This pulley drives the toothed rubber belt of a robot's flipper, in mud and water. 160 a year.

Datum: middle of the belt, z outward along the shaft.
- Belt: 52 wide, round teeth at a pitch of 20, 24 of them round the pulley (pitch diameter 152.8). Its guide lugs are 15 wide and reach 8.4 inside the pitch line, in the middle.
- Shaft: 35, with a key 10 wide that needs a keyway 2.4 deep. The key's straight side reaches from the inner end of the hub to z −2.5.
- The hub bears on the next pulley at z −22. A lock nut, 45 across and 7 thick, clamps it at z 6.
- An arm passes outside: nothing beyond z 22.5 at the rim. Inside the rim its ribs reach in to z 17, out to a radius of 62.3, and its hub to z 14, out to a radius of 22.

Peak torque is 32 N m, if this belt alone is stuck.

The load is modest and the pulley large, so I chose acetal (POM), at about half the density of aluminium. PA6 is lighter still, but water rules it out, as shown below. The pulley is turned, then windows and teeth are milled and the keyway is broached.

Key and water decide whether nylon will do. 32 N m at a radius of 18.3 mm is 1,750 N on about 3 × 19 mm of key side: some 30 MPa. Dry PA6 bears that for a short peak; soaked, it yields at some 40 MPa and has little in hand.

Soaked PA6 also swells by some 2%. The rim, 44 mm wide from z −22, then reaches z 22.9, which is 0.4 mm too far, and over half a turn the tooth gaps run 4.8 mm out of step with the belt. Acetal swells by only some 0.2%: the rim reaches z 22.1, and the gaps run no more than 0.5 mm out of step. It yields at some 65 MPa, twice the pressure on the key.

The rim is 44 mm wide. A groove of 16 mm, 9 mm below the pitch line, guides the lugs with 0.5 mm to spare on each side. Tooth gaps have a radius of 5 mm and run straight through, so one cutter makes them all.

The hub is 28 mm long and the rim reaches 16 mm past it, which leaves a recess for the lock nut and the arm's ribs. Eight spokes of 4 mm join hub and rim; the open windows between them save weight.

CAD program (build123d, mm):

```python
"""Flipper pulley, of acetal, as nylon swells too far in water. z = 0 is the middle of the belt; the recess takes the lock nut."""

import math
from build123d import *

TOOTH_PITCH = 20
HUB_TEETH, TIP_TEETH = 24, 10
HUB_R, TIP_R = (n * TOOTH_PITCH / (2 * math.pi) for n in (HUB_TEETH, TIP_TEETH))
LAND = 1.4
GAP_R, GAP_SINK = 5, 2.4
GROOVE_W = 16
GROOVE_DEPTH = 9
HOLLOW_D = 35
FLIPPER_PULLEY_W, FLIPPER_HUB_L = 44, 28
KEY = 10
KEYWAY = 2.4
Z = Vector(0, 0, 1)
TOP = (Align.CENTER, Align.CENTER, Align.MAX)


def cos(degrees):
    return math.cos(math.radians(degrees))


def sin(degrees):
    return math.sin(math.radians(degrees))


def circle_of(diameter, count, start=0):
    return [(diameter / 2 * cos(start + 360 * k / count), diameter / 2 * sin(start + 360 * k / count)) for k in range(count)]


def facing(point, out, across=None):
    """A place whose z points along out."""
    return Plane(origin=point, x_dir=across, z_dir=out).location


def half_section(*points):
    """The section (radius, z) of a round piece; a third number chamfers that corner."""
    corners = []
    for k, point in enumerate(points):
        here = Vector(point[:2])
        near = [Vector(points[k - 1][:2]), Vector(points[(k + 1) % len(points)][:2])]
        corners += [here + (p - here).normalized() * point[2] for p in near] if len(point) > 2 else [here]
    with BuildSketch(Plane.XZ) as sketch:
        Polygon(*[(c.X, c.Y) for c in corners], align=None)
    return sketch.sketch


def drill(points, out, diameter, depth):
    """Plain holes in a face that looks along out."""
    with Locations(*[facing(p, out) for p in points]):
        Cylinder(diameter / 2, depth, align=TOP, mode=Mode.SUBTRACT)


def keyway(bore, width, depth, z0, z1):
    with Locations((0, 0, z0)):
        Box(bore / 2 + depth, width, z1 - z0, align=(Align.MIN, Align.CENTER, Align.MIN), mode=Mode.SUBTRACT)


def toothed_rim(pitch_r, width):
    """The outside of a pulley from z = -width / 2 up, with the groove for the belt's lugs."""
    tip, groove = pitch_r - LAND, pitch_r - GROOVE_DEPTH
    return [(tip, -width / 2, 0.5), (tip, -GROOVE_W / 2), (groove, -GROOVE_W / 2), (groove, GROOVE_W / 2), (tip, GROOVE_W / 2), (tip, width / 2, 0.5)]


def tooth_gaps(pitch_r, teeth, width):
    drill([(x, y, width / 2) for x, y in circle_of(2 * (pitch_r - GAP_SINK), teeth)], Z, 2 * GAP_R, width)


def spoke_windows(z, inner, outer, count, spoke, radius):
    with BuildSketch(Plane.XY.offset(z)) as windows:
        Circle(outer)
        Circle(inner, mode=Mode.SUBTRACT)
        with PolarLocations(outer / 2 + 1, count):
            Rectangle(outer + 2, spoke, mode=Mode.SUBTRACT)
        fillet(windows.vertices(), radius)
    return windows.sketch


PULLEY_RIM_R = HUB_R - GROOVE_DEPTH - 1.6

half, rim = FLIPPER_PULLEY_W / 2, PULLEY_RIM_R - 1
floor = FLIPPER_HUB_L - half
with BuildPart() as pulley:
    revolve(half_section((HOLLOW_D / 2, -half, 0.5), *toothed_rim(HUB_R, FLIPPER_PULLEY_W), (rim, half), (rim, floor), (HOLLOW_D / 2, floor, 0.5)), Axis.Z)
    tooth_gaps(HUB_R, HUB_TEETH, FLIPPER_PULLEY_W)
    extrude(spoke_windows(-half, 26, rim - 1, 8, 4, 6.5), amount=FLIPPER_HUB_L, dir=Z, mode=Mode.SUBTRACT)
    keyway(HOLLOW_D, KEY, KEYWAY, -half, floor)

result = pulley.part
```
